Design a removable wall panel for a cleanroom cabinet kept a few pascals above room pressure.

The field is 620 mm wide and 630 mm high, between steel posts and rails that are 30 mm deep. The frame is welded, so each side of the field may be up to 1 mm out. The panel's face lies 8 mm behind the frame's face, and nothing may project behind the frame's back, at 30 mm.

The posts have M4 threads in their flanks, 21 mm behind the frame's face. Seen from outside, there are two on the left post, 110 mm from the field's bottom and top, and one on the right post at mid-height. No screw head may show from outside. The panel goes in from the front and is screwed from inside.

It carries only its own weight and the odd knock or wipe. Ninety a year.

A flat sheet would need screws through its face, so I fold a tray and screw through its side flanges. At 90 a year that means laser cutting and a press brake. I use 1.21 mm DC01 steel, powder coated.

The tray is 618 × 628 mm at its bends, which leaves 1 mm all round for the frame's scatter. It runs from 8 to 29.5 mm behind the frame's face, just inside its back.

The side flanges are left 3° open. Over their depth they spread by that same 1 mm, so their rear edges touch the posts, and they spring in if the field is narrow. The screws then don't have to pull a gap shut, except where a post stands wide: there they draw the flange's edge out to it, by up to 1 mm.

Only the lower left hole is round, 4.5 mm, and it sets the panel's height. The other two are 7.5 mm slots, so they still meet their threads if the posts are a little off. Folds at top and bottom stiffen the face.

The part in build123d (millimetres):

```python
"""Side panel: x and z from the middle of its field, y inward from the frame's face. ROWS and the screws' heights count from the floor."""

from math import atan2, degrees, radians, tan
from build123d import *

X, Y, Z = Vector(1, 0, 0), Vector(0, 1, 0), Vector(0, 0, 1)
CUT = Mode.SUBTRACT
LENGTH = 3340
HEIGHT = 2900
FLOOR_GAP = 60
CORNER = 50
BAR = 30
LONG_SPAN = LENGTH - 2 * CORNER
PANEL_T = 1.21
CLEAR = {3: 3.4, 4: 4.5, 5: 5.5, 6: 6.6, 8: 9, 10: 11}
SKIRT, FASCIA = (FLOOR_GAP + CORNER, 340), (2730, HEIGHT - CORNER)
WALL = (SKIRT[1] + BAR, FASCIA[0] - BAR)
FIELD = (WALL[0] + BAR, WALL[1] - BAR)
ROW_PITCH = 660
ROWS = [(FIELD[0] + k * ROW_PITCH, min(FIELD[0] + (k + 1) * ROW_PITCH - BAR, FIELD[1])) for k in range(4)]
STRIP_SPLIT = 1650
STRIP_ROWS = [(FIELD[0], STRIP_SPLIT), (STRIP_SPLIT + BAR, FIELD[1])]


def both(*places):
    return sorted({side * place for place in places for side in (-1, 1)})


def bays(posts, span, width=BAR):
    edges = [-span / 2, *(post + side * width / 2 for post in posts for side in (-1, 1)), span / 2]
    return list(zip(edges[::2], edges[1::2]))


def size(span):
    return span[1] - span[0]


def middle(span):
    return (span[0] + span[1]) / 2


def about(width, centre=0):
    return centre - width / 2, centre + width / 2


PORT_POST_X, STRIP_POST_X, DOOR_POST_X = 305, 707, 985
FRONT_POSTS = both(PORT_POST_X, STRIP_POST_X, DOOR_POST_X)
FRONT_BAYS = bays(FRONT_POSTS, LONG_SPAN)
PORT_BAY, MID_BAY, STRIP_BAY, SIDE_BAY = FRONT_BAYS[3:]
PANEL_RECESS = 8
PANEL_BACK = BAR - 0.5
PANEL_SIDE_GAP, PANEL_END_GAP, PANEL_SLOT = 1, 1, 7.5  # room at the bends for the welded frame's scatter
PANEL_SCREW_Y = 21
PANEL_SCREW_INSET = 110
LOW_PANEL_INSET = 25


def staggered(zs):
    """The heights of a tray's screws on its left and on its right edge. No two share an axis, so that it can't swivel."""
    if size(zs) < size(ROWS[0]):
        return [zs[1] - LOW_PANEL_INSET], [zs[0] + LOW_PANEL_INSET]
    return [zs[0] + PANEL_SCREW_INSET, zs[1] - PANEL_SCREW_INSET], [middle(zs)]


PANEL_SCREWS = [[z for row in ROWS for z in staggered(row)[edge]] for edge in (0, 1)]


def block(xs, ys, zs, mode=Mode.ADD):
    with Locations((middle(xs), middle(ys), middle(zs))):
        Box(abs(size(xs)), abs(size(ys)), abs(size(zs)), mode=mode)


def flange(corner, out, up, length, height, t, radius=None, splay=0):
    """A bend of 90 degrees less splay, and its leg. corner: the middle of the sharp outer edge; out: the leg's outer side; up: the way it runs."""
    inner = radius or t
    outer = inner + t
    plane = Plane(corner, x_dir=out, z_dir=out.cross(up)).offset(-length / 2)
    with BuildSketch(plane) as face:
        with BuildLine():
            outside, inside = (CenterArc((-outer, outer), r, -90, 90 - splay) @ 1 for r in (outer, inner))
            leg = Vector(tan(radians(splay)), 1) * (height - outer)
            Line((-outer, 0), (-outer, t))
            Polyline(outside, outside + leg, inside + leg, inside)
        make_face()
    extrude(face.sketch, length, dir=plane.z_dir)


def tray(xs, zs, ys, t, ends=True, splay=0):
    """A sheet that faces -y, with its edges folded toward +y; the bends have an inner radius of one thickness."""
    width, height = size(xs) - 4 * t, size(zs) - (4 * t if ends else 0)
    block(about(width, middle(xs)), (ys[0], ys[0] + t), about(height, middle(zs)))
    for x, out in zip(xs, (-X, X)):
        flange((x, ys[0], middle(zs)), out, Y, height, size(ys), t, splay=splay)
    for z, out in zip(zs, (-Z, Z)) if ends else ():
        flange((middle(xs), ys[0], z), out, Y, width, size(ys), t)


def panel_screws(zs):
    """The heights at which a panel is screwed to the post on its left, and to the one on its right."""
    if zs not in (FIELD, *STRIP_ROWS):
        return staggered(zs)
    left, right = ([z for z in heights if zs[0] < z < zs[1]] for heights in PANEL_SCREWS)
    return (left[::3], [*right[:2], right[-1]]) if zs == FIELD else ([left[0], left[-1]], right[:1])


def panel_splay(recess, t):
    """The side flanges are left so many degrees open: their edges bear on the posts, and spring in where a bay is narrow."""
    return int(10 * degrees(atan2(PANEL_SIDE_GAP, PANEL_BACK - recess - 2 * t))) / 10


def panel_gap(y, recess, t):
    return PANEL_SIDE_GAP - (y - recess - 2 * t) * tan(radians(panel_splay(recess, t)))


def panel(xs, zs, recess=PANEL_RECESS, t=PANEL_T, ends=True):
    splay, x = panel_splay(recess, t), size(xs) / 2 - panel_gap(PANEL_SCREW_Y, recess, t)
    tray(about(size(xs) - 2 * PANEL_SIDE_GAP), about(size(zs) - 2 * PANEL_END_GAP), (recess, PANEL_BACK), t, ends, splay)
    for side, heights in zip((-1, 1), panel_screws(zs)):
        outside = Plane((side * x, PANEL_SCREW_Y, -middle(zs)), x_dir=Z, z_dir=(side * X).rotate(Axis.Z, -side * splay))
        with BuildSketch(outside) as holes:  # one round hole sets the panel's height; the others are slots
            for z in heights:
                with Locations((z, 0)):
                    if (side, z) == (-1, heights[0]):
                        Circle(CLEAR[4] / 2)
                    else:
                        SlotOverall(PANEL_SLOT, CLEAR[4])
        extrude(holes.sketch, 2 * t, both=True, mode=CUT)


with BuildPart() as piece:
    panel(SIDE_BAY, ROWS[1])

result = piece.part
```
